When a short circuit lifts the plunger of a breaker's magnet, a rod must carry the blow to the trip lever. The fixed core's lower face is the datum. At rest the plunger's top is 2.5 mm below it, with a recess 2.2 mm wide and 0.6 mm deep for the rod's foot; the plunger then rises to the datum. The return spring, 1.6 mm inside and 2.0 mm outside, surrounds the rod and should hold it in the recess. Above, the rod passes a 1.5 mm hole in the core. The lever's underside is 12.0 to 12.4 mm above the datum with the breaker ON, and has to be driven up to 14 mm. The magnet's iron may be at line voltage, while the contact arm beside the lever belongs to the load side; the rod must not bridge them at 4 kV. The plunger pulls with about 3 N at the trip limit and much harder in a full short circuit. Yearly need: 2,000,000.

A steel pin would be the simple choice, but it would carry the magnet's voltage up to the open contact arm. I mould the rod in PBT with 30% glass, which insulates, is stiff and hardly changes length in damp air.

The shaft is 1.3 mm in diameter, with 0.1 mm a side in the core and 0.15 mm in the spring. It reaches 14.1 mm above the plunger's top. At rest that leaves 0.4 to 0.8 mm to the lever, so the plunger is already moving when it hits, and at least 1.7 mm of its 2.5 mm stroke drives the lever.

As a slender strut it would buckle at about π² × 9,500 × 0.14/14.1² = 66 N, far above the 3 N at the trip limit.

The foot is 2.0 mm across and 0.6 mm thick, flush in its recess. The spring presses on its rim, so no glue or press fit is needed.

CAD program (OpenSCAD, mm):

```openscad
// Striker. It insulates the solenoid from the open contact arm; the plunger spring holds it in its seat.
// Drawn upward along +Y from the plunger's top, which at rest is 2.5 mm below the core's lower face.

$fn = 96;

STRIKER_D = 1.3;
STRIKER_HEAD = [2, 0.6];  // diameter, thickness
STRIKER_LENGTH = 14.1;

STRIKER = [
    [0, -STRIKER_HEAD[1]],
    [STRIKER_HEAD[0] / 2, -STRIKER_HEAD[1]],
    [STRIKER_HEAD[0] / 2, 0],
    [STRIKER_D / 2, 0],
    [STRIKER_D / 2, STRIKER_LENGTH],
    [0, STRIKER_LENGTH]
];

rotate([-90, 0, 0])
    rotate_extrude()
        polygon(STRIKER);
```
